A battery socket stands up through the roof of a drone's plastic tail cover, and spray runs in round it. Please close that gap.

From the socket's centre: its body is 66 x 28 mm where it passes the roof, and below the roof it steps out to a flat ledge of 78 x 40 mm. All corners have a 4 mm radius. The opening in the roof is 70 x 34 mm. Its inner face lies 2 mm above the ledge. The socket floats sideways by 0.5 mm each way, to follow the battery's plug, and must stay free to do so. The cover is lowered on from above and comes off for service.

Sun, pesticide and a daily hose reach this place. Quantity: 400 a year.

Since the socket has to float, the seal must give sideways, and a lip on the hard cover would not. I lay a frame of closed-cell foam on the ledge, 3 mm thick, and the cover presses it to 2 mm as it is screwed down. Nothing needs fitting to the cover itself.

The frame takes the ledge's full size, 78 x 40 mm outside and 66 x 28 mm inside, which makes it 6 mm wide all round. The roof then covers 4 mm of it at the ends and 3 mm along the sides. With the socket 0.5 mm off centre, 2.5 mm still seals. A narrower frame would give away that margin.

The inside fits the socket's body, so the frame centres itself while the cover comes down. It is laser-cut from sheet of closed-cell EPDM, which stands up to sun, water and diluted pesticide. Oily concentrate swells it, so a spill should be rinsed off.

The model, in FreeCAD:

```python
"""Cover gasket."""

import FreeCAD as App
import Part
from FreeCAD import Vector

SOCKET_BODY = (66, 28)
SOCKET_PLINTH = (78, 40)
FOAM_T = 3


def rounded_rectangle(length, width, radius):
    x, y = length / 2, width / 2
    cx, cy = x - radius, y - radius
    up = Vector(0, 0, 1)
    edges = [
        Part.makeLine(Vector(-cx, -y, 0), Vector(cx, -y, 0)),
        Part.makeCircle(radius, Vector(cx, -cy, 0), up, 270, 360),
        Part.makeLine(Vector(x, -cy, 0), Vector(x, cy, 0)),
        Part.makeCircle(radius, Vector(cx, cy, 0), up, 0, 90),
        Part.makeLine(Vector(cx, y, 0), Vector(-cx, y, 0)),
        Part.makeCircle(radius, Vector(-cx, cy, 0), up, 90, 180),
        Part.makeLine(Vector(-x, cy, 0), Vector(-x, -cy, 0)),
        Part.makeCircle(radius, Vector(-cx, -cy, 0), up, 180, 270),
    ]
    return Part.Face(Part.Wire(edges))


def gasket_outline(outer, inner, corners):
    sketch = rounded_rectangle(*outer, corners[0])
    sketch = sketch.cut(rounded_rectangle(*inner, corners[1]))
    return sketch.Faces[0]


def cover_gasket_outline():
    """It lies on the socket's plinth, and shuts the gap in the tail cover."""
    return gasket_outline(SOCKET_PLINTH, SOCKET_BODY, (4, 4))


face = cover_gasket_outline()
thickness = FOAM_T

result = face.extrude(Vector(0, 0, thickness))
Part.show(result)
```
